The keypad of a laboratory spin coater sits on the housing's front, which slopes at 60°. This part holds the keypad there, frames it and presses the gasket behind it.

Positions are from the keypad's middle, x to the right, y up the slope.
- Keypad: a bonded stack 152 x 70 mm, corner radius 2.5 mm, 1.55 mm thick. Its face should lie within 0.1 mm of the frame, for wiping.
- Display: 65 x 39 mm in view, centred at (-27, -0.5), behind a 71 x 45 mm pane in the stack.
- Key lead: leaves the stack's back at (67, 0), where the housing has a 12 x 24 mm opening.
- Housing: eight 3.4 mm holes at x = ±24 and ±72, y = ±31. No fastener may show in front.
- Gasket: sponge, 164 x 81 mm, squeezed from 1.5 to 1 mm on a spacer at each hole. Stay within its outline.
- A finger presses with about 5 N.
- Splashes of resist and isopropanol, 10 to 40 °C.
- Make 300 a year.

Frame and backing plate are one piece, milled from 6061 sheet in a single set-up and clear anodised. Milling needs no tooling at this number, and the metal holds pressed-in studs.

The plate is 160 x 78 x 3 mm, inside the gasket's edge all round. A pocket of 152.4 x 70.4 mm takes the keypad with 0.2 mm play a side. It is 1.5 mm deep, so the keypad stands 0.05 mm proud and leaves almost no ledge to collect liquid.

The 1.5 mm floor backs the keys. Eight 3 mm holes in it take flush M3 studs, which the keypad then covers. With studs at most 62 mm apart and a full-height rim 3.8 mm wide, the plate presses the sponge all round.

The display opening is 66 x 40 mm. That is 0.5 mm wider than the view on each side, so its edge stays hidden from straight in front, yet 2.5 mm of floor still lies behind the pane's border. A 12 x 24 mm slot passes the key lead.

CAD program (OpenSCAD, mm):

```openscad
// Panel carrier. The narrow frame round the keypad, which lies in its pocket.

$fn = 96;
eps = 0.01;

EDGE = 0.5;  // edge break and lead-in
CARRIER = [160, 78];
CARRIER_T = 3;
CARRIER_R = 0.8;
KEYPAD = [152, 70];
KEYPAD_R = 2.5;
KEYPAD_PLAY = 0.4;
WINDOW = [65, 39];
WINDOW_AT = [-27, -0.5];
WINDOW_R = 2;
CARRIER_POCKET = KEYPAD + [KEYPAD_PLAY, KEYPAD_PLAY];
CARRIER_POCKET_R = KEYPAD_R + KEYPAD_PLAY / 2;
CARRIER_WINDOW = WINDOW + [1, 1];
CARRIER_FLOOR = 1.5;
PANEL_STUD_PITCH = 48;
PANEL_STUD_Y = 31;  // close enough to squeeze the gasket all round
PANEL_NUTS = [for (y = [-1, 1], x = [-1, 1]) [x * 0.5 * PANEL_STUD_PITCH, y * PANEL_STUD_Y]];
PANEL_POSTS = [for (y = [-1, 1], x = [-1, 1]) [x * 1.5 * PANEL_STUD_PITCH, y * PANEL_STUD_Y]];
PANEL_STUDS = concat(PANEL_POSTS, PANEL_NUTS);
TAIL_AT = [67, 0];  // for the key board's tail
TAIL_SLOT = [12, 24];

module rounded_rectangle(size, r) {
    offset(r = r)
        square(size - 2 * [r, r], center = true);
}

// For the display, the key board's lead and the studs.
module panel_openings(window, stud_hole) {
    translate(WINDOW_AT)
        rounded_rectangle(window, WINDOW_R);
    translate(TAIL_AT)
        rounded_rectangle(TAIL_SLOT, WINDOW_R);
    for (p = PANEL_STUDS)
        translate(p)
            circle(d = stud_hole);
}

// Plate with its top outer edge chamfered.
module plate() {
    hull()
        for (x = [-1, 1], y = [-1, 1])
            translate([x * (CARRIER[0] / 2 - CARRIER_R), y * (CARRIER[1] / 2 - CARRIER_R), 0]) {
                cylinder(h = CARRIER_T - EDGE, r = CARRIER_R);
                translate([0, 0, CARRIER_T - EDGE])
                    cylinder(h = EDGE, r1 = CARRIER_R, r2 = CARRIER_R - EDGE);
            }
}

module carrier() {
    difference() {
        plate();
        translate([0, 0, CARRIER_FLOOR])
            linear_extrude(CARRIER_T)
                rounded_rectangle(CARRIER_POCKET, CARRIER_POCKET_R);
        translate([0, 0, -eps])
            linear_extrude(CARRIER_T + 2 * eps)
                panel_openings(CARRIER_WINDOW, 3);  // clinch studs M3
    }
}

carrier();
```
